Two of a folding drone's four rotors turn clockwise seen from above, each with two of these on a 140 mm circle, at about 6,650 rpm and 0.35 N of lift apiece. Each hangs on a post 3.2 mm across, widening to 3.26 mm, 8 mm from the rotor axis, in a 2.8 mm gap between hub plates whose ends are rounded at 4.2 mm about the post. It must swing 120° either way for packing and fly open by itself, and the drive's lid lies 4.2 mm below the middle of the gap. Strikes on walls and furniture are normal use; 400,000 a year.

Strikes decide the material: polypropylene bends and recovers where a stiffer plastic would chip. It is injection moulded, with edges at least 0.7 mm high, which leaves 0.6 mm square to the skin at the sloping trailing edge; polypropylene fills that from the thicker middle.

The root is a 7.6 mm eye, 2.6 mm thick, with a 3.5 mm hole, so it swings freely in the gap. The aerofoil starts 5.6 mm from the pivot, outside the hub's rounded end.

The chord is widest, 21 mm, at 27 mm radius and narrows toward the tip. Pitch falls from 19° there to 9° at the tip, because the tip moves faster. The lowest edge is 2.6 mm below the root's middle, clear of the lid.

About 0.94 g centred at 34 mm radius pulls with 16 N at 6,650 rpm. The 10.7 mm² beside the hole carries that at 1.5 MPa, and the same pull throws the blade open.

CAD program (build123d, mm):

```python
"""Clockwise blade."""

import math
from build123d import *

PIVOT_X = 8.0
PIVOT_D = 3.2
ROOT_T = 2.6
ROOT_R = 3.8
BLADE_ROWS = [(13.6, 3.3, -3.3, 0, 0, 2.2, 0), (16, 4.0, -4.6, 0.3, 10, 2.0, 0.1), (20, 6.0, -8.6, 1.2, 19, 1.6, 0.6), (27, 7.8, -12.4, 2.0, 19, 1.3, 1.2), (38, 7.6, -11.2, 2.5, 15, 1.2, 1.1), (52, 6.4, -8.2, 3.0, 12, 1.1, 0.8), (64, 5.0, -5.4, 3.5, 10, 1.0, 0.5), (68.5, 4.0, -4.3, 3.7, 9, 1.0, 0.3), (70, 2.2, -3.2, 3.8, 9, 1.0, 0.1)]
BLADE_EDGE = 0.7  # the thinnest moulded land, at both edges


def tan(degrees):
    return math.tan(math.radians(degrees))


def outline(points, r=0.0, inset=0.0, z=0.0):
    """A level sketch through corners (x, y) or (x, y, radius), drawn in by inset."""
    if sum(a[0] * b[1] - a[1] * b[0] for a, b in zip(points, [*points[1:], points[0]])) < 0:
        points = points[::-1]
    corners = []
    for k, p in enumerate(points):
        before, here, after = (Vector(q[0], q[1], z) for q in (points[k - 1], p, points[(k + 1) % len(points)]))
        u, v = (here - before).normalized(), (after - here).normalized()
        turn = math.atan2(u.cross(v).Z, u.dot(v))
        inward = Vector(-u.Y - v.Y, u.X + v.X).normalized()
        here += inward * (inset / math.cos(turn / 2))
        radius = p[2] if len(p) > 2 else r
        if radius:
            radius = max(radius - math.copysign(1, turn) * inset, 0.2)
            reach, rise = radius * math.tan(abs(turn) / 2), radius * (1 / math.cos(turn / 2) - 1)
            corners.append((here - u * reach, here + inward * math.copysign(rise, turn), here + v * reach))
        else:
            corners.append((here,))
    edges = []
    for corner, following in zip(corners, [*corners[1:], corners[0]]):
        edges += [Edge.make_three_point_arc(*corner)] if len(corner) > 1 else []
        edges.append(Edge.make_line(corner[-1], following[0]))
    return Face(Wire(edges))


def blade_line(row, share, lift=0.0):
    """A point of a blade section, share of the way from the trailing to the leading edge, on its middle line or lifted to a face."""
    radius, lead, trail, rise, pitch, thick, camber = row
    y, bow = trail + share * (lead - trail), 4 * share * (1 - share)
    edge = max(BLADE_EDGE, thick - 0.7)
    return Vector(radius - PIVOT_X, y, rise + y * tan(pitch) + camber * bow + lift * (edge + (thick - edge) * bow * (0.6 + 0.8 * share)) / 2)


def make_anticlockwise_blade():
    """It turns anticlockwise, seen from above. The origin is its pivot."""
    shares = (0, 0.25, 0.5, 0.75, 1)
    with BuildPart() as blade:
        with BuildSketch(Plane.XY.offset(-ROOT_T / 2)):
            Circle(ROOT_R)
            add(outline([(0, -ROOT_R + 0.1), (BLADE_ROWS[0][0] - PIVOT_X + 0.1, -3.5), (BLADE_ROWS[0][0] - PIVOT_X + 0.1, 3.5), (0, ROOT_R - 0.1)]))
            Circle(PIVOT_D / 2 + 0.15, mode=Mode.SUBTRACT)
        extrude(amount=ROOT_T)
        sections = []
        for row in BLADE_ROWS:
            upper, lower = ([blade_line(row, s, lift) for s in shares] for lift in (1, -1))
            sections.append(Wire([Edge.make_spline(upper, parameters=list(shares)), Edge.make_line(upper[-1], lower[-1]), Edge.make_spline(lower[::-1], parameters=list(shares)), Edge.make_line(lower[0], upper[0])]))
        add(Solid.make_loft(sections))
    return blade.part


result = mirror(make_anticlockwise_blade(), Plane.XZ)
```
